A spring-loaded lever presses an idler pulley against the slack run of a mower's cutter belt. Seen from above, positions are in mm from the lever's pivot.

- Pivot: a 15.8 mm journal with a 32 mm seat below and a 24 mm washer above, 10.3 mm apart.
- Idler: on an M10 bolt at (4, −96), fitted from above. Its rim starts 14 mm above the pivot's seat.
- Spring: hooks to a 10 mm pin at (63, −150) and pulls with 220 N toward +x.
- For a belt change the lever swings 8 degrees against the spring. A fixed 10 mm pin at (26.4, 36.5) must then stop it.
- As the belt stretches, it swings up to 14 degrees the other way.
- Production: 300 a year.

Four points settle the shape: stop, pivot, idler and spring. I join them with a flat strip 32 mm wide, bent in plan at the pivot and again at the idler. The spring's lever is 150 mm and the idler's 96, so 220 N becomes about 340 N on the belt.

Behind the pivot a heel runs out to 61 mm. Its side meets the fixed pin after 8 degrees.

The plate is 10 mm S235. That leaves 0.3 mm of play under the washer and 4 mm below the idler's rim, and gives the idler's M10 thread a full diameter of depth. Hot-rolled plate can come 0.3 mm or more over its size, though, and the washer would then clamp the lever. Where it does, a 26 mm spot face on top, round the pivot, brings it back to 10 mm. In its own plane the arm bends by 220 × 54 = 11.9 N m at the idler, only 7 MPa over 1,707 mm³.

Round pads of 40 mm surround the pivot and idler holes. The outline is laser-cut. The pivot is drilled to 16 mm for a true bearing surface, the idler's hole is tapped, and the spring's pin gets a 10.2 mm hole.

The part in build123d (millimetres):

```python
"""Jockey arm."""

from functools import cache
from math import acos, atan2, cos, degrees, dist, radians, sin
from build123d import *

def polar(radius, angle, about=(0, 0)):
    return (about[0] + radius * cos(radians(angle)), about[1] + radius * sin(radians(angle)))


def heading(a, b):
    return degrees(atan2(b[1] - a[1], b[0] - a[0]))


JOCKEYS = ((396, -68), (252, 150))
ARM_PIVOTS = ((392, 28), (348, 180))
ARM_TAILS = ((455, -122), (400, 296))
ARM_HEEL = 45
ARM_T = 10
ARM_W = 32
ARM_JOURNAL_D = 16
ANCHOR_D = 10


def runs(wheels):
    """The outward normal's angle on each straight of a belt that goes anticlockwise round wheels (centre, radius); a negative radius presses on its back."""
    return [heading(a, b) - degrees(acos((ra - rb) / dist(a, b))) for (a, ra), (b, rb) in zip(wheels, wheels[1:] + wheels[:1])]


def wraps(wheels):
    """For each wheel: the normal's angle where the belt comes on, and how far it turns."""
    normals = runs(wheels)
    return [(on, (off - on) % 360 if r > 0 else -((on - off) % 360)) for (_, r), on, off in zip(wheels, normals[-1:] + normals, normals)]


def belt_outline(wheels, out=0):
    """The face inside a belt that lies so far outside the wheels."""
    arcs = [[polar(r + out, on + turn * k / 2, centre) for k in range(3)] for (centre, r), (on, turn) in zip(wheels, wraps(wheels))]
    return Face(Wire([e for a, b in zip(arcs, arcs[1:] + arcs[:1]) for e in (Edge.make_three_point_arc(*a), Edge.make_line(a[2], b[0]))]))


def jockey_lever(k):
    """The origin is its pivot, on the underside. k = 0 gives this lever, from its heel past the idler to the spring's pin; k = 1 gives another, a bell crank."""
    tip, tail = [(x - ARM_PIVOTS[k][0], y - ARM_PIVOTS[k][1]) for x, y in (JOCKEYS[k], ARM_TAILS[k])]
    knees = [tip, (0, 0), tail] if k else [(0, ARM_HEEL), (0, 0), tip, tail]
    with BuildPart() as arm:
        with BuildSketch():
            for a, b in zip(knees, knees[1:]):
                add(belt_outline([(a, ARM_W / 2), (b, ARM_W / 2)]))
            with Locations((0, 0), tip):
                Circle(ARM_W / 2 + 4)
            Circle(ARM_JOURNAL_D / 2, mode=Mode.SUBTRACT)
            with Locations(tip):
                Circle(5, mode=Mode.SUBTRACT)  # M10
            with Locations(tail):
                Circle(ANCHOR_D / 2 + 0.1, mode=Mode.SUBTRACT)
        extrude(amount=ARM_T)
    return arm.part


@cache
def make_jockey_arm():
    return jockey_lever(0)


result = make_jockey_arm()
```
